- Left half of the mirror-bright collar that joins a robot's torso shell to the skirt below. It comes off sideways with the left torso half.
- Datum: the robot's upright axis; height h from the collar's foot.
- Skirt: its top edge is 110 mm in radius and ends 3 mm below the foot. The collar must carry on its line.
- Torso shell: 3 mm ABS, with a round opening of 110.1 mm radius in a sloping underside. This meets the collar at h = 3 in front, 60 at the side and 105 behind.
- Screen: its flat back lies 127 mm before the axis at h = 0 and leans back 15 degrees.
- Screen bracket: an upright steel plate behind the screen, 134 to 137 mm to the left of the axis, which stays when the collar comes off. Its foot is at h = 56; its rear edge slopes back from 89 mm before the axis there to 54 mm at h = 130.
- Frame inside: corners reach 97 mm from the axis.
- It carries nothing but a hand leaning on it.
- 60 a year.

The collar is a plain half cylinder, so it needs no forming tool of its own. A flat blank of 3 mm ABS is cut to outline, bent hot round a drum and chrome plated, to match the shells beside it.

The outside radius is 110 mm, in line with the skirt and 0.1 mm inside the torso's opening. The inside, at 107 mm, clears the frame's corners by 10 mm. The half stops 0.5 mm short of the middle, so the two halves do not fight at the seam.

It is 130.5 mm high, which carries it about 25 mm into the shell at the back, where it is glued. At that height the screen's back is only 92 mm before the axis and would cut through the front. The screen alone asks for a cut of 34 degrees, but on its way off the collar must also pass the screen's bracket. So for 65 degrees from the front seam the collar is cut down to 50 mm. There the screen passes 3 mm in front of it, and at least 8 mm still stand inside the shell for the glue. On the way off, the low front passes 6 mm under the bracket, and the full height, which starts 46 mm before the axis, passes 7 mm behind it.

CAD program (CadQuery, mm):

```python
"""Left waist."""

import cadquery as cq

WALL = 3
WAIST_GAP = 3
SKIRT_R = 273
HIP = ((190, 400), (172, 620), (110, 890))  # radius, height
WAIST_R, WAIST_Z, WAIST_TOP = HIP[-1][0], 898, 1030  # the seam at its foot lets a skirt half slide out under the torso


def curved_strip(radius, thickness, height, span):
    """A strip on edge, its outside at radius, reaching span degrees to each side of -y."""
    return (
        cq.Workplane("XZ")
        .moveTo(radius - thickness, 0)
        .rect(thickness, height, centered=False)
        .revolve(2 * span, (0, 0, 0), (0, 1, 0))
        .rotate((0, 0, 0), (0, 0, 1), -90 - span)
    )


WAIST_SPAN, WAIST_H, WAIST_NOTCH, WAIST_FRONT_H = 89.75, WAIST_TOP - WAIST_Z - WAIST_GAP / 2, 65, 50


def make_left_waist():
    """Glued into its half of the torso; inside there, its front is cut down to clear the screen and its bracket.
    Drawn with its foot at z = 0, the robot's front toward -x and its left toward -y."""
    notch = (
        cq.Workplane("XZ")
        .moveTo(0, WAIST_FRONT_H)
        .rect(SKIRT_R, 2 * WAIST_H - WAIST_FRONT_H, centered=False)
        .revolve(90 - WAIST_SPAN + WAIST_NOTCH, (0, 0, 0), (0, 1, 0))
        .rotate((0, 0, 0), (0, 0, 1), -180)
    )
    return curved_strip(WAIST_R, WALL, WAIST_H, WAIST_SPAN).cut(notch)


result = make_left_waist()
```
